A travelling portal has two box columns under a beam, and this part is the front or back wall of a column. It should also brace the corner between column and beam. Put the datum at the middle of this wall's foot, halfway through its thickness. A base flange lies at height 0, and the beam's flat underside at 1,021.5 mm. The column's two side walls, 10 mm thick, have their outer faces 95 mm either side of the datum; front and back walls are 420 mm apart over their outsides. The other column's middle is 1,780 mm away. Work up to 620 mm high passes inboard, from 240 mm off the datum. An emergency stop puts 3.7 kN on one column at beam height, along the travel. All joints are welded. 120 a year are needed.

Column wall and corner brace are cut as one flat piece, so no seam crosses the corner. It is 10 mm S235 plate, laser-cut.

The upright part is 190 mm wide and covers the edges of both side walls. At the top a haunch runs 790 mm inboard under the beam. It is 180 mm deep at the column and 4 mm at its tip, and stops 5 mm short of the portal's middle, so opposite haunches do not meet. Where the work passes, its lower edge is about 874 mm up, well above 620.

Welded up, the box is 190 x 420 with 10 mm walls. A load of 3.7 kN at its top gives 3.8 kN m at the foot, 3.0 MPa, and a deflection of 0.03 mm, a fifth of it from shear in the side walls. Stiffness, not strength, sets the section.

CAD program (FreeCAD, mm):

```python
"""Column face. The front or back of a column, with its haunch.

Its origin is the middle of its own thickness, 205 mm before or behind the middle of the column's foot.
"""

import FreeCAD as App
import Part
from FreeCAD import Vector

SKIM = 0.5  # ground off a free face after welding
BLOCK_H = 45
Y_RAIL_Z = 315
FOOT_Z = Y_RAIL_Z + BLOCK_H
FOOT_T = 24
FLANGE_T = 20 - SKIM
COLUMN_W = 190
COLUMN_T = 10
COLUMN_FROM = FOOT_T + FLANGE_T
BEAM_Z = 1550
BEAM = (450, 250, 10, 15)
COLUMN_H = BEAM_Z - BEAM[1] / 2 - FOOT_Z - COLUMN_FROM
HAUNCH_H = 180
HAUNCH_L = 790
HAUNCH_TIP = 4

half, tip = COLUMN_W / 2, -COLUMN_W / 2 - HAUNCH_L
points = [(-half, 0), (half, 0), (half, COLUMN_H), (tip, COLUMN_H), (tip, COLUMN_H - HAUNCH_TIP), (-half, COLUMN_H - HAUNCH_H)]
profile = Part.makePolygon([Vector(x, -COLUMN_T / 2, z) for x, z in points + points[:1]])
plate = Part.Face(profile).extrude(Vector(0, COLUMN_T, 0))

result = plate
Part.show(result)
```
